A cleaning robot's dust bin is emptied through a port in its rear wall when a dock sucks from outside. While the robot itself cleans, up to 7 kPa of suction inside the bin must not draw air in through that port. We need the flap that shuts it, on the wall's outer face. Heights are from the port's lower edge. The port is 14 mm wide and 9.5 high, with corners of 2 mm. A duct's face stands 1.4 mm behind the wall. Round the port, the gasket between them leaves a space 16 mm wide, from −0.9 to 12.7 mm. The duct's own mouth is as wide, but ends at 10.2 mm. In its well the bin has 1.3 mm of play to each side. Dust, fluff and hair pass through. 300,000 a year.

Suction in the bin pulls a flap on the outside shut, and the dock's suction pulls it open, so it needs no spring or hinge: a piece of soft rubber that bends is enough. EPDM sheet is die cut to a rectangle.

It is 15.6 mm wide and 13.2 high. It laps the port by 0.8 mm at the sides and 0.7 below, and keeps 0.2 mm from the gasket all round. Above the port there is a 3 mm strip to glue. Most of that strip lies between the wall and the duct's face, so the thickness has to stay under 1.4 mm; I take 1 mm. The free part hangs in front of the duct's mouth and can swing out while the bin stands in the middle. But it has only 0.2 mm to each side of the mouth, and the bin's play is 1.3 mm: with the bin off to one side, the flap laps the duct's face by up to 1.1 mm and can catch there, shut or open. A narrower flap is no cure: to clear the mouth it could be 13.4 mm wide at most, and the port is 14. So I ask the well's designer for a rib on each side, close to the bin's rear wall, to hold the bin to 0.3 mm a side, and the duct's designer for a mouth 17 mm wide. The flap is drawn for these: it then has 0.7 mm to each side of the mouth, and still 0.4 mm with the bin off to one side. Until both are made, it can catch.

At 7 kPa the port's 130 mm² hold it shut with 0.9 N. The laps are narrow and the rubber bows inward, so it must be tested with the robot's inlet blocked, in case an edge is pulled through.

CAD program (OpenSCAD, mm):

```openscad
// Emptying flap, seen from outside, with z = 0 on the wall. y is the height over the floor: the port's lower edge is at y = 38. x is from the robot's middle.

$fn = 96;

BIN_PORTS = [[-31, -17], [-8, 26]];
Z_PORT = [38, 47.5];

module rect(x0, x1, y0, y1, r) {
    translate([x0 + r, y0 + r])
        offset(r = r)
            square([x1 - x0 - 2 * r, y1 - y0 - 2 * r]);
}

FLAP = [-BIN_PORTS[0][1] - 0.8, -BIN_PORTS[0][0] + 0.8, Z_PORT[0] - 0.7, Z_PORT[1] + 3];

linear_extrude(1)
    rect(FLAP[0], FLAP[1], FLAP[2], FLAP[3], 0.5);
```
